This round shell in our oil diffusion pump feeds the top vapour jet and shapes the jet below it. Heights are from the top face of the tier underneath, radii from the pump's axis.

- Below: a neck of 85 mm radius with three spacers, which offer seats at height 2 mm and radius 87 mm. From 11 mm under its top that tier widens at 40 degrees from vertical.
- Inside: a vapour pipe, 127 mm outside, ends at height 27 mm and hangs from this shell. A 10 mm rod runs up the axis.
- Above: a jet cap needs a neck of 46 mm radius with its top at height 65 mm. The cap is 48.4 mm in radius inside.

A spring presses the stack down with 33 N. Oil vapour reaches about 240 C. The shell lifts out through a 350 mm opening every year. We need 120 a year.

The shell is round everywhere and only 120 are needed a year, so I spin it from 1.5 mm DC01 sheet on simple formers and nickel-plate it.

The lower throat is 87.4 mm in radius inside. That is 0.4 mm more than the spacers, so the shell centres on them yet lifts off freely, and a 2.4 mm slot stays round the neck. Below the throat the skirt flares at 55 degrees from vertical against the neighbour's 40, so the passage widens as the vapour expands.

Under the upper neck a lip slopes at 40 degrees. A line along it passes about 2 mm clear of the skirt's edge, so the top jet clears the skirt.

The waist is 127 mm inside and holds the vapour pipe over some 20 mm of straight wall. The hole at the top is 66.5 mm wide. Less the rod it opens 34 cm2, against 7 cm2 in the slot it feeds.

The part in OpenSCAD (millimetres):

```openscad
// Upper tier. Its top is at z = 0, 65 mm above the top face of the tier underneath.
// Only the tops in TIERS are counted from the foot of the pump's stand.

$fn = 200;

EDGE = 1;
SLIP = 0.2;
SHEET = 1.5;
TIERS = [[125, 440], [85, 510], [46, 575]];  // radius and top of each tier
JET_GAP = 2;
JET_RIM = 12;
JET_THROAT = 10;
SPIN_R = 4;
// a nozzle's inner and outer cone
LIP_W = 19;
LIP_ANGLE = 40;
JET_SKIRT = 14;
JET_ANGLE = 55;

function heading(a, b) = atan2(b.y - a.y, b.x - a.x);
function normal(angle) = [-sin(angle), cos(angle)];

// The arc round corner b, at a distance d to the left of the middle line.
function bend(a, b, c, radius, d) =
    let (
        u = (b - a) / norm(b - a),
        v = (c - b) / norm(c - b),
        turn = atan2(cross(u, v), u * v),
        side = sign(turn),
        start = heading(a, b),
        centre = b + side * radius * (normal(start) + normal(start + turn)) / (1 + u * v),
        steps = ceil($fn * abs(turn) / 360)
    )
    [for (i = [0 : steps]) centre + (d - side * radius) * normal(start + turn * i / steps)];

// One face of the sheet, at a distance d to the left of the middle line.
function sheet_face(points, radius, d) =
    let (last = len(points) - 1)
    [
        points[0] + d * normal(heading(points[0], points[1])),
        for (i = [1 : last - 1])
            each bend(points[i - 1], points[i], points[i + 1], radius, d),
        points[last] + d * normal(heading(points[last - 1], points[last]))
    ];

// The section of formed sheet about a middle line with rounded corners.
module sheet_section(points, t, radius) {
    left = sheet_face(points, radius, t / 2);
    right = sheet_face(points, radius, -t / 2);
    polygon(concat(left, [for (i = [len(right) - 1 : -1 : 0]) right[i]]));
}

// The throat and flare that make a nozzle round the tier below.
function skirt_line(below, top) =
    let (
        r = TIERS[below][0],
        z = TIERS[below][1] - top,
        throat = r + JET_GAP + 2 * SLIP + SHEET / 2
    )
    [
        [throat, z + JET_GAP + SHEET / 2],
        [throat, z - JET_THROAT],
        [throat + JET_SKIRT * tan(JET_ANGLE), z - JET_THROAT - JET_SKIRT]
    ];

// Rim, throat, lip and waist; the lip throws the jet clear of the skirt under it.
function tier_line(n) =
    let (
        r = TIERS[n][0] - SHEET / 2,
        top = TIERS[n][1],
        waist = r + LIP_W,
        skirt = skirt_line(n - 1, top)
    )
    [
        [r - JET_RIM, -SHEET / 2],
        [r, -SHEET / 2],
        [r, -JET_THROAT - EDGE],
        [waist, -JET_THROAT - EDGE - (waist - r) / tan(LIP_ANGLE)],
        [waist, skirt[0].y],
        each skirt
    ];

rotate_extrude()
    sheet_section(tier_line(2), SHEET, SPIN_R);
```
